When a satellite's solar paddle is folded and tied down, it must not slide sideways at launch. A fixed peg on the side panel locates it; this is that peg.
- The panel is 1 mm thick. An M2 x 4 screw comes through it from behind.
- Solar-cell films leave a strip 6 mm wide for the peg.
- The paddle carries a conical cup, 60 degrees included, with a 4.8 mm mouth and a 3 mm hole through its middle.
- Measured from the panel's face, the mouth is at 2.5 mm with the paddle just laid down. Tying pulls it to 1.7 mm, where it must seat without play.
- Side load: 9 N, from a 46 g paddle at 20 g.
- Four a year.

A straight pin would need clearance and let the paddle rattle. A 60 degree cone enters loosely and loses its play as the paddle is pulled down the last 0.8 mm.

The foot is 5 mm across, leaving 0.5 mm to the film on each side, and 1.5 mm high. The seated cup stops at 1.7 mm, so it bears on the cone and never on the foot. The cone ends at 3.5 mm height with a 2.7 mm tip, which enters the cup's 3 mm hole.

The M2 thread runs right through, and the screw fills 3 mm of it. For 9 N any metal would do; C360 brass turns and taps cleanly at this size. Foot and thread are made first, then the cone is turned from the other end.

The model, in CadQuery:

```python
"""Locating cone."""

import math
import cadquery as cq

M2 = 2
CONE_D = 5
CONE_HEIGHT = 3.5
CONE_FOOT = 1.5
CONE_ANGLE = 60


def cone_radius(height):
    return CONE_D / 2 - (height - CONE_FOOT) * math.tan(math.radians(CONE_ANGLE / 2))


CONE_PROFILE = [(M2 / 2, 0), (CONE_D / 2, 0), (CONE_D / 2, CONE_FOOT), (cone_radius(CONE_HEIGHT), CONE_HEIGHT), (M2 / 2, CONE_HEIGHT)]

result = (
    cq.Workplane("XZ")
    .polyline(CONE_PROFILE)
    .close()
    .revolve(360, (0, 0, 0), (0, 1, 0))
)
```
